A cabinet's sheet steel doors open to 95 degrees, where a slotted stay stops them. This piece backs the door skin and takes the stay's pull.

Datum: the door's pivot axis, x along the door.

- Skin: 1.5 mm steel, inner face 8.5 mm in front of the axis. Frame rails lie 16 mm behind the axis when the door is shut.
- Free edge at x = 425 on two doors and x = 460 on the third, each with a folded flange. One piece should suit all three.
- The stay turns on an upright M6 shoulder screw at x = 80, 1.5 mm behind the axis, held in a blind rivet nut (9.1 mm hole).
- Some doors may hang the other way up.
- Worst load: 100 N on the widest door's free edge when open, which puts about 710 N in the stay.
- Quantity: 36 a year.

An open door pushed at its edge bends about the stay's pin. On the widest door that is 100 N × 380 mm = 38 N m, brought into a thin skin at one point. A 20 × 20 × 2 mm square tube welded to the skin carries it. Even without the skin's help the stress at the pin is about 60 MPa, well inside S235, which also welds readily to the door.

The rivet nut's hole lies in the middle of the top and bottom walls, near the neutral axis, so it costs little strength. It is drilled through both walls, and the same tube serves a door hung either way up.

The tube runs from x = 14 to x = 410. That stops inside the narrow door's end flange and still backs most of the wide one. Against the skin, its back stays 4.5 mm off the frame rails. It only needs sawing and one drilled hole, and is coated with the door.

CAD program (CadQuery, mm):

```python
"""Base stiffener. x runs from the pivot axis; y = 0 is the skin's outer face, 10 in front of that axis; z = 0 is the tube's mid-height."""

import cadquery as cq

NUT_HOLE = {4: 6.1, 5: 7.1, 6: 9.1, 8: 11.1}
SHEET = 1.5
BASE_STAY = {"door": 80, "rail": 170, "stiffener": 410}
STIFFENER, STIFFENER_WALL, STIFFENER_START = 20, 2, 14  # square tube: side, wall, and where it starts from the pivot axis
STIFFENER_MID = SHEET + STIFFENER / 2


def rounded_bar(side, radius):
    return (
        cq.Workplane("YZ", origin=(STIFFENER_START, STIFFENER_MID, 0))
        .rect(side, side)
        .extrude(BASE_STAY["stiffener"] - STIFFENER_START)
        .edges("|X")
        .fillet(radius)
    )


tube = rounded_bar(STIFFENER, 2 * STIFFENER_WALL).cut(
    rounded_bar(STIFFENER - 2 * STIFFENER_WALL, STIFFENER_WALL)
)

nut_hole = (
    cq.Workplane("XY", origin=(BASE_STAY["door"], STIFFENER_MID, STIFFENER / 2))
    .circle(NUT_HOLE[6] / 2)
    .extrude(-STIFFENER)
)

result = tube.cut(nut_hole)
```
